Outer floor and long walls of an electric furnace for a zinc pot.

- Datum: x from the nozzle end, y from the middle plane, z from the underside.
- End plates close it at x = 0 and 760 mm; a top plate lies at z = 325 mm. All are welded on.
- Two cylinders pass along its sides and need the space above z = 245 mm up to x = 440 mm.
- Inside lie fibre boards, 120 mm thick on the floor. A spill spout, an open channel 50 mm wide and 33 mm high, leaves through the front wall at x = 614 mm, level with their top. Its opening is 44 mm high, like the notch in the lining.
- A flue of 60 mm square tube, 3 mm thick, joins the rear wall at x = 730, z = 295 mm.
- Oil pipes limit the width to 268 mm each side of the middle. They also cross under the floor, with their tops at z = -4 mm.
- The top plate brings down about 300 kg.
- 100 a year.

If the pot cracks, zinc may reach the bottom, so I want no seam along its long edges. Floor and both long walls are one sheet of 4 mm S235, laser-cut and folded twice into a trough 500 mm wide. It stays 18 mm clear of the oil pipes at its sides, but only 4 mm above those that cross under it, which is one more reason for a floor without a long seam.

The weight is no problem: 3 kN on two walls, each 4 mm thick and 320 mm long at full height, gives about 1 MPa. The thickness serves welding and stiffness.

Over the first 440 mm both walls stop at 245 mm, which leaves the cylinders their room. The spill slot starts at 124 mm, which is the sheet plus the boards, so the wall itself puts no step in the way of metal on the hearth. The flue hole is 44 mm square. The tube is 54 mm inside, so 5 mm of wall remains within it on each side.

All openings are cut in the flat, before folding.

The part in FreeCAD (millimetres):

```python
"""Furnace shell."""

import FreeCAD as App
import Part
from FreeCAD import Vector


def pm(size):
    return (-size, size)


def about(middle, size):
    return (middle - size / 2, middle + size / 2)


CASING_L = 760
CASING_Y = 250
CASING_H = 325
CASING_T = 4
BEND_R = 1.5 * CASING_T
LINING = 40
CASING_IN = CASING_Y - CASING_T
TROUGH_L = 440
TROUGH_Z = 245
DRAIN, DRAIN_W, DRAIN_H = (614, 150), 50, 44
FLOOR_LAYERS = 3
HEARTH_Z = CASING_T + FLOOR_LAYERS * LINING
FLUE_X = 730
FLUE = 60


def block(x, y, z):
    return Part.makeBox(x[1] - x[0], y[1] - y[0], z[1] - z[0], Vector(x[0], y[0], z[0]))


def trough(x, y, z, r):
    """A block with its two lower edges along x rounded."""
    box = block(x, y, z)
    edges = [
        e for e in box.Edges
        if abs(e.CenterOfMass.z - z[0]) < 1e-6 and abs(e.Length - (x[1] - x[0])) < 1e-6
    ]
    return box.makeFillet(r, edges)


def window(x, y, z, r):
    """A block with its four edges along y rounded."""
    box = block(x, y, z)
    edges = [e for e in box.Edges if abs(e.Vertexes[0].Y - e.Vertexes[-1].Y) > 1e-6]
    return box.makeFillet(r, edges)


# Sheet bent up at both sides, with an inner radius of one and a half thicknesses
outside = trough((0, CASING_L), pm(CASING_Y), (0, CASING_H), BEND_R + CASING_T)
inside = trough((0, CASING_L), pm(CASING_IN), (CASING_T, CASING_H), BEND_R)
shell = outside.cut(inside)

shell = shell.cut(block((0, TROUGH_L), pm(CASING_Y), (TROUGH_Z, CASING_H)))
shell = shell.cut(window(about(DRAIN[0], DRAIN_W), (-CASING_Y, -CASING_IN), (HEARTH_Z, HEARTH_Z + DRAIN_H), 4))
shell = shell.cut(window(about(FLUE_X, 44), (CASING_IN, CASING_Y), about(CASING_H - FLUE / 2, 44), 4))

result = shell
Part.show(result)
```
